A palletizing robot's turret carries a 30 mm pin that must be stopped at either end of its swing. We need the block behind the two folding tubes that catch it, 300 a year. Its pocket in the iron base is 42.2 mm (radial) × 100.2 mm and 17 mm deep, with 5 mm corners and M12 threads 36 mm to each side of centre. Take the centre of the pocket's floor as datum; the swing axis lies 247 mm forward.

Each tube is 30 mm in diameter, sits 8 mm deep and pushes with 80 kN. The tubes' centrelines are 41 mm above the floor and start 2 mm behind the datum, at 75.5° to either side of forward; their seating faces lie 16 mm along them. The turret passes 65 mm above the floor. A 6 mm gauge blade must find the centre plane from above.

The block has to pass 80 kN from either side into the base without relying on screws in shear. I mill it from C45 bar, 42 × 100 × 59 mm. The lower 24 mm are a foot that sits 17 mm deep in the pocket, so the walls take the push. Two counterbored M12 screws only resist tipping: 80 kN × 32.5 mm over an 86 mm lever is 30 kN on the far one.

Above the foot stands a plain blade. Its two faces are square to the tubes, which makes it a wedge, about 43 mm thick at the rear and 21 mm at the front. Each tube then loads its seat squarely and folds straight. Between the two 8 mm deep seats about 8 mm of steel remains at the narrowest. At 59 mm the blade backs the whole tube, which reaches up to 56 mm, and clears the turret by 6 mm. A 6 mm slot, 2.5 mm deep, crosses the top for the gauge.

The part in CadQuery (millimetres):

```python
"""Stop block."""

import math
import cadquery as cq

MARK_W, MARK_DEEP = 6, 2.5  # zero marks: at an axis's zero one gauge blade enters a slot in each link
CLEARANCE = {3: 3.4, 4: 4.5, 5: 5.5, 6: 6.6, 8: 9, 10: 11, 12: 13.5, 14: 15.5, 16: 17.5}
COUNTERBORE = {5: 10, 6: 11, 8: 14, 10: 18, 12: 20, 16: 26}
STOP_R = 249
STOP_ANGLE = 151
CRUSH_Z = 146
CRUSH_D = 30
CRUSH_SUNK = 8
BLOCK_X, BLOCK_Z, BLOCK, BLOCK_SCREW_Y, BLADE_T, BLADE_H = -247, 105, (42, 100, 24), 36, 16, 59  # the block's foot, and a plain blade as high as the tubes that it backs


def blade_face(way):
    """The plane of one blade face: its normal points out of the blade, its X up."""
    angle = math.radians(way * STOP_ANGLE / 2)
    x, y = math.cos(angle), math.sin(angle)
    return cq.Plane(
        origin=(-STOP_R - BLOCK_X + BLADE_T * x, BLADE_T * y, 0),
        xDir=(0, 0, 1),
        normal=(x, y, 0),
    )


BLOCK_HOLES = [(0, y) for y in (-BLOCK_SCREW_Y, BLOCK_SCREW_Y)]
BLOCK_SINK, BLOCK_CORNER = 13, 6
BLADE_FACES = [blade_face(way) for way in (1, -1)]

block = (
    cq.Workplane("XY")
    .box(BLOCK[0], BLOCK[1], BLADE_H, centered=(True, True, False))
    .edges("|Z")
    .fillet(BLOCK_CORNER)
)
for face in BLADE_FACES:
    block = block.cut(
        cq.Workplane(face)
        .center(BLOCK[2], 0)
        .rect(BLADE_H, BLOCK[1], centered=(False, True))
        .extrude(BLOCK[1])
    )
block = (
    block.copyWorkplane(cq.Workplane("XY", origin=(0, 0, BLOCK[2])))
    .pushPoints(BLOCK_HOLES)
    .cboreHole(CLEARANCE[12], COUNTERBORE[12], BLOCK_SINK)
)
for face in BLADE_FACES:
    block = block.cut(
        cq.Workplane(face)
        .center(CRUSH_Z - BLOCK_Z, 0)
        .circle(CRUSH_D / 2)
        .extrude(-CRUSH_SUNK)
    )
block = block.cut(
    cq.Workplane("XY", origin=(0, 0, BLADE_H - MARK_DEEP))
    .rect(BLOCK[0] + 8, MARK_W)
    .extrude(3 * MARK_DEEP)
)

result = block
```
